Design the case for a robot shoulder's two-stage gearing; from the output axis, y is up, x points to the robot's centre and z runs along the axis from the arm's middle plane. It hangs under a plate at y 165 by M8 screws at x ±52, z 68 and 98, over 6 mm dowels at x ±26, z 83 that stand 9 out; the arm's flange turns as far as z 49, a 6205 bearing and 30 × 47 × 7 seal carry the output, a 6202 the layshaft at y 76.5, their wheels (130.5 and 104 across) fill z 75 to 110, a 19 mm pinion runs at x 48.7, y 110.6, and a lid closes z 113. The lid carries the rear bearings; it sits over 4 mm dowels, pressed 8 deep into the case at x -64, y 116 and x 70.75, y 24, and is held by nine M4 screws: five at radius 70.75, every 45° from 180° to 360°, and one each at x 70.75, y 48; x -70.75, y 75; x -66, y 156; and x -10, y 156. With the arm level, a 3 mm gauge pin goes through the flange into the case's front at x 22.2, y 30.2, to give the axis its zero. A 16 mm pin at radius 46, reaching to z 57, runs from 186° to 333° (x toward y) between buffers 18 × 24 × 16, 15 wide at the back, with 4 mm plates; they push with 9 kN, in grease, in 120 cases a year.

At 120 a year the case is milled from solid 6061 and anodised; a casting would need tooling and the same boring afterwards. Both bearing seats are bored in one set-up from the open side, which keeps the 76.5 mm gear centres true.

The outline is a 75 mm radius round the output with a straight-sided block up to the plate. The room follows the gears with 1.25 to 2.5 mm to spare and leaves 8.5 mm of wall round the big wheel. The front wall is 23 thick, so it holds the bearings, the seal and a groove for the stop pin, 18 wide and 17 deep, with 6 mm left below. At each end the groove opens into a buffer pocket. There 9 kN on 15 × 16 mm is 38 MPa, easy for this alloy.

Of the plate's two dowels, one gets a reamed hole and the other a slot that lets their distance stray by 0.3 each way; the lid's two are both pressed into reamed holes. The front also has a 3 mm reamed hole.

The model, in CadQuery:

```python
"""Gear case."""

import math
import cadquery as cq

Y = cq.Vector(0, 1, 0)
Z = cq.Vector(0, 0, 1)
BOTH = (-1, 1)
PITCH = {3: 0.5, 4: 0.7, 5: 0.8, 6: 1, 8: 1.25, 16: 2, 20: 2.5}  # ISO metric coarse
DRILL_POINT = 118
REAM_STOCK = 0.2


def sin(degrees):
    return math.sin(math.radians(degrees))


def cos(degrees):
    return math.cos(math.radians(degrees))


def tan(degrees):
    return math.tan(math.radians(degrees))


def polar(radius, angle, centre=(0, 0)):
    return centre[0] + radius * cos(angle), centre[1] + radius * sin(angle)


def tapped(at, way, d, depth):
    return "tap", at, way, d, depth


def reamed(at, way, d, depth):
    return "ream", at, way, d, depth


def pilot(kind, d, depth):
    """Diameter and depth of the drill that goes ahead of the hole's tap or reamer."""
    if kind == "tap":
        return round(d - PITCH[d] + 0.01, 1), depth + 3 * PITCH[d]
    return d - REAM_STOCK, depth + 0.6


def hole_cutter(kind, at, way, d, depth):
    drill, drill_depth = pilot(kind, d, depth)
    outline = [(0, 0), (d / 2, 0), (d / 2, depth), (drill / 2, depth), (drill / 2, drill_depth),
               (0, drill_depth + drill / 2 / tan(DRILL_POINT / 2))]
    cutter = cq.Workplane("XZ").polyline(outline).close().revolve(360, (0, 0), (0, 1))
    return cutter.val().moved(cq.Plane(origin=at, normal=way).location)


def belt_line(circles, z=0):
    """The closed line of arcs and tangents round circles (x, y, radius) that are listed anticlockwise."""
    normals = []
    for (x0, y0, r0), (x1, y1, r1) in zip(circles, [*circles[1:], circles[0]]):
        normals.append(math.degrees(math.atan2(y1 - y0, x1 - x0) - math.acos((r0 - r1) / math.hypot(x1 - x0, y1 - y0))))
    line = cq.Workplane("XY", origin=(0, 0, z))
    for k, (x, y, r) in enumerate(circles):
        first, sweep = normals[k - 1], (normals[k] - normals[k - 1]) % 360
        start, middle, end = [polar(r, first + sweep * part, (x, y)) for part in (0, 0.5, 1)]
        line = line.lineTo(*start) if k else line.moveTo(*start)
        line = line.threePointArc(middle, end)
    return line.close()


LEAD_IN = 0.5


def seat_cutter(at, d, mouth, floor):
    """A round seat along z; it is bored and has a lead-in."""
    r, lead_end = d / 2, mouth + math.copysign(LEAD_IN, floor - mouth)
    outline = [(0, mouth), (r + LEAD_IN, mouth), (r, lead_end), (r, floor), (0, floor)]
    return cq.Workplane("XZ", origin=(*at, 0)).polyline(outline).close().revolve(360, (0, 0), (0, 1))


DOWEL_FLOAT = 0.3
BEARINGS = {"6205": (25, 52, 15), "6004": (20, 42, 12), "6202": (15, 35, 11), "6002": (15, 32, 9), "6902": (15, 28, 7), "6800": (10, 19, 5)}
RING_SEAT = {size: outside - (0.02 if outside > 30 else 0.01) for size, (_, outside, _) in BEARINGS.items()}  # N7: the outer rings are pressed into aluminium
SHOULDER_Z = 1700
UPPER_ARM = 320
ARM_UP = 10.5
ARM_RANGE = (-47, 99)  # the arm's working range, in degrees below level
ARM_STOPS = (ARM_RANGE[0] - 0.5, ARM_RANGE[1] + 0.5)  # here the arm meets its buffers
BALL_DROP = 35  # the elbow balls lie below the arm's tube
TUBE_UP = ARM_UP + math.degrees(math.asin(BALL_DROP / UPPER_ARM))
ZERO_PIN = 3  # the gauge pin by which each axis gets its zero
BASE_Z = 1865
FIRST_MODULE, ROTOR_PINION_TEETH, FIRST_WHEEL_TEETH = 1, 17, 102
OUTPUT_MODULE, LAY_PINION_TEETH, OUTPUT_WHEEL_TEETH = 1.5, 17, 85
LAY_AT = (0, OUTPUT_MODULE * (LAY_PINION_TEETH + OUTPUT_WHEEL_TEETH) / 2)
MOTOR_ANGLE = 35
MOTOR_AT = polar(FIRST_MODULE * (FIRST_WHEEL_TEETH + ROTOR_PINION_TEETH) / 2, MOTOR_ANGLE, LAY_AT)
CASE_R, CASE_TOP, CASE_CHAMFER = 75, BASE_Z - SHOULDER_Z, 8
CASE_FRONT = 50
CASE_FLOOR = 73
CASE_BACK = 113
CASE_ROOM = [(0, 0, 66.5), (*MOTOR_AT, 12), (*LAY_AT, 54)]  # greased for life; the lid goes on with a liquid gasket
SEAL = (30, 47, 7)
OUTPUT_BEARING_Z = CASE_FLOOR - BEARINGS["6205"][2]
LAY_BEARING_Z = CASE_FLOOR - BEARINGS["6202"][2]
LID_SCREW_R = 70.75
LID_SCREWS = [*[polar(LID_SCREW_R, a) for a in range(180, 361, 45)], (LID_SCREW_R, 48), (-LID_SCREW_R, 75), (-66, 156), (-10, 156)]
LID_DOWELS = [(-64, 116), (LID_SCREW_R, 24)]
CASE_SCREWS = [(x, z) for x in (-52, 52) for z in (68, 98)]
CASE_DOWELS, CASE_DOWEL_DEEP = [(-26, 83), (26, 83)], 10  # pressed into the base plate; the case has a hole for the first and a slot for the second
OUTPUT_LEVEL = 180 - TUBE_UP + ARM_UP  # the output shaft's angle when the arm is level
STOP_PIN, STOP_PIN_R, STOP_PIN_ANGLE = (16, 40), 46, 60
STOP_GROOVE, STOP_FLOOR, STOP_RUN_ON = 18, CASE_FLOOR - 17, 15  # the groove runs on so many degrees into the buffers' pockets
STOP_BUFFER = (18, 24, 16)
STOP_PLATE_T = 4
STOP_POCKET = (24, 28, 6.5)  # long, wide, corner: the buffer has room to bulge, and fills it at 7 degrees
STOP_BACK = STOP_PIN[0] / 2 + STOP_PLATE_T + STOP_BUFFER[0]  # from the pin's centre to the pocket's end
DATUM_R, DATUM_ANGLE = 37.5, 240  # with the arm level, the gauge pin goes past the hub and through the flange into the case; this datum takes no blow
END_CAP = (26, 6.5)  # shuts the hole through which a sleeve backs the layshaft's bearing while it is pressed
CASE_SEATS = [((0, 0), RING_SEAT["6205"], CASE_FLOOR, OUTPUT_BEARING_Z), ((0, 0), SEAL[1], CASE_FRONT, OUTPUT_BEARING_Z),
              (LAY_AT, RING_SEAT["6202"], CASE_FLOOR, LAY_BEARING_Z), (LAY_AT, END_CAP[0], CASE_FRONT, LAY_BEARING_Z)]
CASE_DOWEL_HOLE_AT, CASE_DOWEL_SLOT_AT = ((x, CASE_TOP, z) for x, z in CASE_DOWELS)
CASE_HOLES = [*[tapped((*p, CASE_BACK), -Z, 4, 10) for p in LID_SCREWS], *[reamed((*p, CASE_BACK), -Z, 4, 8) for p in LID_DOWELS],
              *[tapped((x, CASE_TOP, z), -Y, 8, 18) for x, z in CASE_SCREWS], reamed(CASE_DOWEL_HOLE_AT, -Y, 6, CASE_DOWEL_DEEP),
              reamed((*polar(DATUM_R, OUTPUT_LEVEL + DATUM_ANGLE), CASE_FRONT), Z, ZERO_PIN, 8)]


def case_outline():
    return (
        cq.Workplane("XY", origin=(0, 0, CASE_FRONT))
        .moveTo(-CASE_R, 0)
        .threePointArc((0, -CASE_R), (CASE_R, 0))
        .lineTo(CASE_R, CASE_TOP)
        .lineTo(-CASE_R, CASE_TOP)
        .close()
    )


STOP_ANGLES = [OUTPUT_LEVEL + STOP_PIN_ANGLE + stop for stop in ARM_STOPS]
STOP_PLACES = [cq.Plane(origin=(*polar(STOP_PIN_R, a), STOP_FLOOR), xDir=(*polar(1, a + 90 * s), 0), normal=(0, 0, 1))
               for s, a in zip(BOTH, STOP_ANGLES)]  # under the pin as it meets each buffer; it runs on along x


def stop_groove():
    first, last = STOP_ANGLES[0] - STOP_RUN_ON, STOP_ANGLES[1] + STOP_RUN_ON
    middle = (first + last) / 2
    r = STOP_GROOVE / 2
    inner, outer = STOP_PIN_R - r, STOP_PIN_R + r
    return (
        cq.Workplane("XY", origin=(0, 0, STOP_FLOOR))
        .moveTo(*polar(outer, first))
        .threePointArc(polar(outer, middle), polar(outer, last))
        .threePointArc(polar(r, last + 90, polar(STOP_PIN_R, last)), polar(inner, last))
        .threePointArc(polar(inner, middle), polar(inner, first))
        .threePointArc(polar(r, first - 90, polar(STOP_PIN_R, first)), polar(outer, first))
        .close()
    )


def stop_pocket(place):
    long, wide, corner = STOP_POCKET
    return (
        cq.Workplane(place)
        .moveTo(STOP_BACK - long / 2, 0)
        .rect(long, wide)
        .extrude(CASE_FLOOR - STOP_FLOOR)
        .edges("|Z")
        .fillet(corner)
    )


case = case_outline().extrude(CASE_BACK - CASE_FRONT)
case = case.faces("<Z").edges("not >Y").chamfer(CASE_CHAMFER)
case = case.cut(belt_line(CASE_ROOM, CASE_FLOOR).extrude(CASE_BACK - CASE_FLOOR))
case = case.cut(stop_groove().extrude(CASE_FLOOR - STOP_FLOOR))
for place in STOP_PLACES:
    case = case.cut(stop_pocket(place))
for seat in CASE_SEATS:
    case = case.cut(seat_cutter(*seat))
for hole in CASE_HOLES:
    case = case.cut(cq.Workplane(obj=hole_cutter(*hole)))
case = case.cut(cq.Workplane("XZ", origin=CASE_DOWEL_SLOT_AT).slot2D(6 + 2 * DOWEL_FLOAT, 6).extrude(CASE_DOWEL_DEEP))

result = case
```
